Each job on a bench soldering machine has its own small nest for the part to be soldered. This piece carries the nest under the iron and lets it be set sideways.

- Datum: the point on the base plate straight below the iron's tip.
- With no work in place, the tip comes down to 45 mm above the plate and must not touch this piece.
- The plate is 4.76 mm thick. It has two M4 threads 26.5 mm to the right of the datum, 7.75 mm in front of it and behind it.
- Setting range: 6 mm right to 24 mm left, locked from above.
- Nests are changed often and need a firm face with two fixing points, near the top.
- The tip may press down with 62 N. Flux drips are likely.
- Quantity: 1,200 a year.

Height comes from the iron: 44 mm leaves 1 mm under the tip when the machine is run empty. The upright is 29 mm wide and 16.5 mm thick, so 62 N hardly loads it. I make it that thick so that the nest's two M4 threads, at 28 and 39 mm up on the right face, can be 9 mm deep.

A toe 7 mm thick runs 50 mm to the right and holds two slots over the plate's threads. Their centres are 29.5 mm apart, for the 30 mm of travel less play. Two slots instead of one let two screws hold the piece against turning once they are tight. They don't keep it square as it slides: the screws stand side by side across the travel, 15.5 mm apart, and with 0.5 mm of play in each slot the loose piece can turn about 15 degrees either way. So its front side is set parallel to the plate's front edge with a rule before the screws are tightened. The screw heads sink 2.5 mm, and 4.5 mm of toe stays under them, so M4 x 10 screws use the plate's full thickness.

It is milled from 6061 flat bar in one piece and anodised against flux.

The model, in CadQuery:

```python
"""Fixture."""

import cadquery as cq

PITCH = {3: 0.5, 4: 0.7, 5: 0.8, 6: 1.0, 8: 1.25, 10: 1.5}
CLEAR = {3: 3.4, 4: 4.5, 5: 5.5, 6: 6.6}
SLOT_PLAY = 0.25
FIXTURE_W, FIXTURE_H, FIXTURE_Y, FIXTURE_TOE, FIXTURE_SOLE = 29, 44, (-10.5, 6), -60.5, 7
FIXTURE_BOLT_X, FIXTURE_BOLT_Y, FIXTURE_SINK, FIXTURE_SINK_W, FIXTURE_RANGE = 7.75, -26.5, 2.5, 8.5, (-6, 24)
NEST_HOLES = (28, 39)


def tapped(body, plane, points, d, depth):
    """A blind thread, with the tap drill three pitches deeper."""
    body = body.copyWorkplane(plane).pushPoints(points).hole(d, depth)
    return body.copyWorkplane(plane).pushPoints(points).hole(d - PITCH[d], depth + 3 * PITCH[d])


SLOT_LENGTH = FIXTURE_RANGE[1] - FIXTURE_RANGE[0] - 2 * SLOT_PLAY  # between the end centres
SLOT_Y = FIXTURE_BOLT_Y - sum(FIXTURE_RANGE) / 2
FIXTURE_SLOTS = [(s * FIXTURE_BOLT_X, SLOT_Y) for s in (-1, 1)]

fixture = (
    cq.Workplane("YZ")
    .polyline([
        (FIXTURE_TOE, 0),
        (FIXTURE_Y[1], 0),
        (FIXTURE_Y[1], FIXTURE_H),
        (FIXTURE_Y[0], FIXTURE_H),
        (FIXTURE_Y[0], FIXTURE_SOLE),
        (FIXTURE_TOE, FIXTURE_SOLE),
    ])
    .close()
    .extrude(FIXTURE_W / 2, both=True)
)

sole = cq.Workplane("XY", origin=(0, 0, FIXTURE_SOLE))
for width, depth in ((CLEAR[4], FIXTURE_SOLE), (FIXTURE_SINK_W, FIXTURE_SINK)):
    fixture = (
        fixture.copyWorkplane(sole)
        .pushPoints(FIXTURE_SLOTS)
        .slot2D(SLOT_LENGTH + width, width, 90)
        .cutBlind(-depth)
    )

# the job's own nest is screwed on here
front = cq.Workplane("XZ", origin=(0, FIXTURE_Y[0], 0))
fixture = tapped(fixture, front, [(0, z) for z in NEST_HOLES], 4, 9)

result = fixture
```
